A track roller steadies the swing arm of a sack manipulator against its column. The roller sits in a welded fork whose position varies by some tenths of a millimetre, yet it must just touch its track. This part carries the roller and sets it.

Requirements:
- Roller: 20 mm bore, 25 mm wide, its inner ring to be clamped.
- Fork: two plates 8 mm thick, 25.4 mm apart, with a shim of 0.2 mm on each side of the roller. Their holes are reamed to suit this part, up to 24 mm.
- Setting range: at least 0.8 mm toward the track and 0.8 mm away from it, with ordinary spanners, and held while it is locked.
- Load: up to 11.5 kN from the roller, across the part.
- It goes in from above, with the roller already in the fork.
- 400 are needed a year.

Setting by turning needs an eccentric: the 20 mm length under the roller lies 1 mm off the axis of the two journals, which gives 1 mm each way.

The part has to pass down through the upper plate and the roller, so its diameters step down. The eccentric reaches 11 mm from the axis and passes the 23 mm upper hole. The 17 mm lower journal lies wholly inside the eccentric's outline, so it passes the roller's bore.

A 27 mm hexagon head lets one spanner turn the pin and hold it while an M16 nut is tightened. The shank ends 1 mm short of the fork's outer face, so the nut draws the plates onto the roller's inner ring instead of stopping on a shoulder.

With 11.5 kN spread over the roller's width the pin bends with 60 N m, or 77 MPa at 20 mm. C45 carries that. It is turned from hexagon bar, the eccentric in a four-jaw chuck, and zinc-plated.

CAD program (build123d, mm):

```python
"""Roller pin. Its eccentric lies toward +x; one spanner sets the roller and holds the pin while the nut is tightened."""

import math
from build123d import *

RUN_FIT = 0.04  # off a pin in a reamed hole: e8
EDGE = 0.5  # lead-in chamfer
PLATE_T = 8
ROLLER_W = 25
ROLLER_THROW = 1
UPPER_JOURNAL_D, LOWER_JOURNAL_D, JOURNAL_EDGE = 23, 17, 0.3  # of this pin, in the fork's upper and lower plates
SHIM_T = 0.2
FORK_GAP = ROLLER_W + 2 * SHIM_T
PIN_D, PIN_AF, PIN_HEAD_H, PIN_THREAD, PIN_PITCH, PIN_STUD_L = 20, 27, 7, 16, 2, 29
PIN_HEAD_CHAMFER = [(PIN_AF - 1, PIN_HEAD_H), (PIN_AF + 6, PIN_HEAD_H - 2)]
FORK_W = FORK_GAP + 2 * PLATE_T
SHORT_PIN_L = FORK_W - 1  # its nut clamps the fork on a bearing's inner ring
ECCENTRIC_TOP, ECCENTRIC_END = EDGE - PLATE_T, EDGE - PLATE_T - FORK_GAP  # on a roller's pin, from its head


def turned(profile, rounded=(), radius=0):
    """A body of revolution about z, from (diameter, z) corners, some of which may be rounded."""
    with BuildPart() as body:
        with BuildSketch(Plane.XZ) as section:
            Polygon(*[(d / 2, z) for d, z in profile], align=None)
            if rounded:
                fillet([section.vertices().sort_by_distance((d / 2, z, 0))[0] for d, z in rounded], radius)
        revolve(axis=Axis.Z)
    return body.part


def solid(profile, *rounding):
    """The same, filled to the axis."""
    return turned([(0, profile[0][1]), *profile, (0, profile[-1][1])], *rounding)


def relief(thread, pitch):
    """Diameter and width of the groove that a thread runs out in."""
    return round(thread - 1.5 * pitch, 1), math.ceil(2 * pitch)


def stud_profile(thread, pitch, shoulder, length):
    """A threaded end, from its shoulder at that z to its tip; a negative length points down."""
    (root, width), way = relief(thread, pitch), math.copysign(1, length)
    tip, lead = shoulder + length, 0.75 * pitch
    return [(root, shoulder), (root, shoulder + way * width), (thread, shoulder + way * width), (thread, tip - way * lead), (thread - 2 * lead, tip)]


def pin_profile(length, d=PIN_D):
    shank = d - RUN_FIT
    return [(shank, 0), (shank, EDGE - length), (shank - 2 * EDGE, -length), *stud_profile(PIN_THREAD, PIN_PITCH, -length, -PIN_STUD_L)]


def shoulder_pin(length, d=PIN_D):
    with BuildPart() as pin:
        with BuildSketch():
            RegularPolygon(PIN_AF / 2, 6, major_radius=False)
        extrude(amount=PIN_HEAD_H)
        add(solid([*PIN_HEAD_CHAMFER, (PIN_HEAD_CHAMFER[-1][0], 0)]), mode=Mode.INTERSECT)
        add(solid(pin_profile(length, d)))
    return pin.part


def pin_step(d, start, end):
    """A running length of a roller's pin, led in at its end."""
    return [(d - RUN_FIT, start), (d - RUN_FIT, end + JOURNAL_EDGE), (d - RUN_FIT - 2 * JOURNAL_EDGE, end)]


with BuildPart() as pin:
    add(shoulder_pin(SHORT_PIN_L, LOWER_JOURNAL_D))
    add(solid(pin_step(UPPER_JOURNAL_D, 0, ECCENTRIC_TOP)))
    with Locations((ROLLER_THROW, 0, 0)):
        add(solid(pin_step(PIN_D, ECCENTRIC_TOP, ECCENTRIC_END)))

result = pin.part
```
